Flower buds up to 25 mm across travel by suction through a ribbed hose on a robot's arm. The hose is in two lengths, and this part joins them near the wrist.
- Both hoses are 32 mm outside and 27 mm in the bore, with a spiral rib on the outside.
- The air is at up to 2.5 kPa below the atmosphere. Buds mustn't catch at the joint.
- A mechanic pulls either hose out by hand, without tools, to rod a blockage. It must not come out by itself as the wrist moves.
- Only the hoses carry the part, and it shifts with them. Keep it light, within 45 mm diameter and 60 mm length, with nothing outside that could snag.
- Outdoors, wet and dusty.
- Ten a year are needed.

Suction helps here: it presses each hose into the joint with about 2,500 x π/4 x 0.032² = 2 N. The grip only has to resist the tugging of the moving wrist, so no clamps are needed.

The part is a plain sleeve, 36 mm outside and 46 mm long, with a socket of 32.4 mm from each end. Inside each socket two short, low ridges on opposite sides narrow the bore to 31.2 mm. They slope both ways, so the hose goes in and comes out by hand.

A ridge all round wouldn't hold the hose reliably against the wrist's tugging. It would be a level ring and the hose's rib is a spiral, so the rib would cross it at one spot wherever the hose stands, and the ridge would never settle between the ribs. Only that spot would grip, by (32 - 31.2) / 2 = 0.4 mm, and the hose can move 0.2 mm away from it in the socket. So each ridge is only an eighth of a turn long, and the two are half the hose's pitch apart along the socket. Both then lie in the groove, and the rib must squeeze past both at once, by 32 - 31.2 = 0.8 mm across; what the hose gains by moving away from one, it loses at the other.

The pitch of 6 mm in the program is assumed. A ridge is 2.5 mm wide at its foot, and the groove climbs 6 / 8 = 0.75 mm along it, so the groove must be at least 3.25 mm wide. Measure pitch and groove on the hose, and set the program's sizes to suit before the first print. Ridges this narrow are steep, 0.6 mm high on a slope 1 mm long, so try the first print with the hose: it must stay in as the wrist moves, and still pull out by hand. When the hose is fitted, a turn brings it up to the web.

The sockets are 22 mm deep and end at a web 2 mm thick. Its bore is 27 mm, the same as the hoses, so a bud crosses the joint without meeting an edge. The walls are 1.8 mm, which keeps the weight on the hoses small. The outer rims are chamfered so that they don't catch. PA12 powder printing forms the inner ridges without a split tool.

The model, in CadQuery:

```python
"""Hose coupler."""

import cadquery as cq

LEAD_IN = 0.5
HOSE_SOCKET = 32.4
HOSE_BEAD = 31.2
HOSE_PITCH = 6  # of the hose's spiral rib; assumed, so measure it on the hose before printing
BEAD_CREST, BEAD_FOOT = 0.5, 2.5  # widths of a ridge, which must fit the hose's groove
BEAD_ARC = 45  # degrees
AIRWAY = 27
COUPLER_D = 36
COUPLER_L = 46
BOTH = (-1, 1)


def hose_beads(middle):
    """Two short ridges in a socket, opposite each other and half a pitch apart, so that both lie in the groove of the hose's spiral, whatever its hand.
    They slope both ways, so the hose goes in and comes out by hand."""
    top, root = HOSE_BEAD / 2, HOSE_SOCKET - HOSE_BEAD / 2  # the slopes run on into the wall, as deep as the ridge is high
    crest, foot = BEAD_CREST / 2, BEAD_FOOT - BEAD_CREST / 2
    beads = cq.Workplane()
    for s in BOTH:
        z = middle + s * HOSE_PITCH / 4
        bead = (
            cq.Workplane(cq.Plane(origin=(0, 0, 0), xDir=(0, s, 0), normal=(s, 0, 0)))
            .polyline([(top, z - crest), (root, z - foot), (root, z + foot), (top, z + crest)])
            .close()
            .revolve(BEAD_ARC, (0, 0), (0, 1))
        )
        beads.add(bead)
    return beads


def make_hose_coupler():
    """Both hoses pull out of it, and each can then be rodded from end to end."""
    part = (
        cq.Workplane("XY")
        .circle(COUPLER_D / 2)
        .extrude(COUPLER_L / 2, both=True)
        .edges("%CIRCLE")
        .chamfer(LEAD_IN)
    )
    for s in BOTH:
        socket = cq.Workplane("XY", origin=(0, 0, s)).circle(HOSE_SOCKET / 2).extrude(s * COUPLER_L)
        part = part.cut(socket)
        for bead in hose_beads(s * (COUPLER_L / 2 - 6.5)).vals():
            part = part.union(cq.Workplane(obj=bead))
    airway = cq.Workplane("XY").circle(AIRWAY / 2).extrude(COUPLER_L / 2, both=True)
    return part.cut(airway)


result = make_hose_coupler()
```
